Needed: 4,500 pivot pins a year, three for each warehouse robot. Each carries a suspension beam that rocks up to 3 degrees either way. Datum: the middle of the beam's hub.

- Two lined bushes in the hub, 20 mm bore, reach from 9 to 25.5 mm on each side. They get no grease.
- Two fixed seats, 18 mm thick with reamed 20 mm bores, are centred 34.7 mm to each side. A set screw in each stops the pin from turning.
- The pin must not wander endways, and must come out for service.
- Worst load: 5.7 kN on one bush and 3.9 kN on the seat beside it.
- Indoor floor dust.

Lined bushes last only on a hard, smooth journal, so this is hardened shaft steel, centreless ground to 19.96 mm. One diameter from end to end lets it slide through seats and bushes from either side.

The worst bending is at the loaded bush: 3.9 kN × 17.4 mm = 68 N m, or 87 MPa in the full section. The bush sees 5,700 / (20 × 16.5) = 17 MPa.

The seats end 43.7 mm from the middle. A groove for a standard retaining ring starts at 43.9 on each side, 0.2 mm beyond the seat. The ring is 1.2 mm thick and its groove 1.3 mm wide, so the pin can shift 0.3 mm either way before a ring meets its seat. The grooves are 19 mm in diameter and lie outside the seats, where the pin no longer bends. With 2.5 mm beyond each groove the pin is 95.4 mm long, and 0.8 mm chamfers lead it into the bushes. Ends and grooves are turned before hardening.

The model, in CadQuery:

```python
"""Rocker pin."""

import cadquery as cq

PIN_D = 20
PIN_PLAY = 0.04
END_PLAY = 0.2
BUSH_WALL = 1.5
GROOVE_D = 19
GROOVE_W = 1.3
PIN_TIP = 2.5
SEAT_T = 18
HUB_L = 48


def seat_offset(hub_length):
    """From the middle of a bushed hub to the middle of the seat beside it."""
    return hub_length / 2 + BUSH_WALL + END_PLAY + SEAT_T / 2


def clip_offset(hub_length):
    return seat_offset(hub_length) + SEAT_T / 2 + END_PLAY


def turned(*profile):
    """A solid of revolution about z through the points (radius, z)."""
    return cq.Workplane("XZ").polyline(profile).close().revolve(360, (0, 0, 0), (0, 1, 0))


JOURNAL_R = (PIN_D - PIN_PLAY) / 2


def groove(before, root, after, z):
    """A groove for a ring, or a relief for the grinding wheel, between two radii."""
    return [(before, z), (root, z), (root, z + GROOVE_W), (after, z + GROOVE_W)]


def clip_end(z):
    """A journal's end from its ring groove outward."""
    tip = z + GROOVE_W + PIN_TIP
    return [*groove(JOURNAL_R, GROOVE_D / 2, JOURNAL_R, z), (JOURNAL_R, tip - 0.8), (JOURNAL_R - 0.8, tip), (0, tip)]


def axle_profile(groove_at):
    end = clip_end(groove_at)
    return [(r, -z) for r, z in reversed(end)] + end


result = turned(*axle_profile(clip_offset(HUB_L)))
```
